- It leads eleven cables and air tubes, 3 to 7 mm thick, from a lifting machine head down through the worktop into the cabinet.
- Datum: the underside of the head's plate, with the head raised.
- Head plate: 30 mm thick with a 40.1 mm bore. An M6 set screw presses from the side.
- Worktop: 168 mm below, with a rubber grommet of 40.4 mm bore. The duct slides in it as the head moves 2 mm up and 30 mm down.
- A set collar of 40 mm bore, 18 mm high, clamps on the duct. Its lower face must sit 212 mm below the datum, where two sensors watch it.
- The cabinet's base plate is 253 mm below the datum and does not move.
- Load: a 50 N sideways tug on the cables. Solvent drips from above.
- 20 a year.

The bores above and below fix the outside at 40 mm, and the duct has to slide in a grommet and take a collar. Tube ground to h9 (39.94 to 40.00 mm) has the right surface and diameter as bought; tube that is only polished can be 0.2 mm over, and would enter neither plate nor collar. So the only work is sawing it to length, cleaning the ends and rounding their inner edges.

The length is 242 mm: from the top of the head plate, where the leads enter, to the collar's lower face. At the bottom of the lift it still ends 11 mm above the base plate.

A 2 mm wall leaves a 36 mm bore. The eleven lines fill about 190 of its 1,018 mm², so they can be drawn in one by one. The leads, one of them at 230 V, bend over the inner edges of both ends, and edges left sharp from the saw can cut the sheaths. So both are rounded to a radius of 1 mm, which leaves 1 mm of the wall as a flat rim. A 50 N tug at the foot bends the tube with about 5 MPa (50 × 212 / 2,160).

Stainless steel 304 stands solvent and wear in the grommet without a coating, which would upset the fit. It also bears the set screws of plate and collar.

The part in build123d (millimetres):

```python
"""Cable duct, upright on its foot at Z = 0. The underside of the head's plate is at Z = 212; DUCT_FOOT and HEAD_Z are heights above the floor."""

from build123d import *

X, Y, Z = Vector(1, 0, 0), Vector(0, 1, 0), Vector(0, 0, 1)
CUT = Mode.SUBTRACT
DUCT_D = 40
DUCT_WALL = 2
EDGE_R = 1  # the leads bend over the bore's edges
DUCT_FOOT = 856
HEAD_Z = 1068
HEAD_T = 30


def span(size):
    """A pair of limits; a single number is a size about zero."""
    return size if isinstance(size, tuple) else (-size / 2, size / 2)


def across(along, level):
    """The sketch plane square to an axis: (y, z) for X, (x, z) for Y, (x, y) for Z."""
    return Plane.YZ.offset(level) if along == X else Plane.XZ.offset(-level) if along == Y else Plane.XY.offset(level)


def facing(at, up, along=None):
    return Plane(at, x_dir=along, z_dir=up).location


def rod(d, along, limits, *centres, mode=Mode.ADD):
    start, end = span(limits)
    with BuildSketch(across(along, start)) as sketch:
        with Locations(*(centres or [(0, 0)])):
            Circle(d / 2)
    extrude(sketch.sketch, end - start, dir=along, mode=mode)


def bore(d, along, limits, *centres, lead=0):
    """Holes from the first limit to the second, with a lead-in at the first."""
    rod(d, along, limits, *centres, mode=CUT)
    start, end = span(limits)
    if lead:
        mouths = [across(along, start).from_local_coords(c) for c in centres or [(0, 0)]]
        with Locations(*[facing(m, along * (end - start)) for m in mouths]):
            Cone(d / 2 + lead, d / 2, lead, align=(Align.CENTER, Align.CENTER, Align.MIN), mode=CUT)


d = DUCT_D
hole = DUCT_D - 2 * DUCT_WALL
length = HEAD_Z + HEAD_T - DUCT_FOOT

with BuildPart() as p:
    rod(d, Z, (0, length))
    bore(hole, Z, (0, length))
    fillet(p.edges().filter_by(GeomType.CIRCLE).sort_by(SortBy.RADIUS)[:2], EDGE_R)  # the bore's edge at each end

result = p.part
```
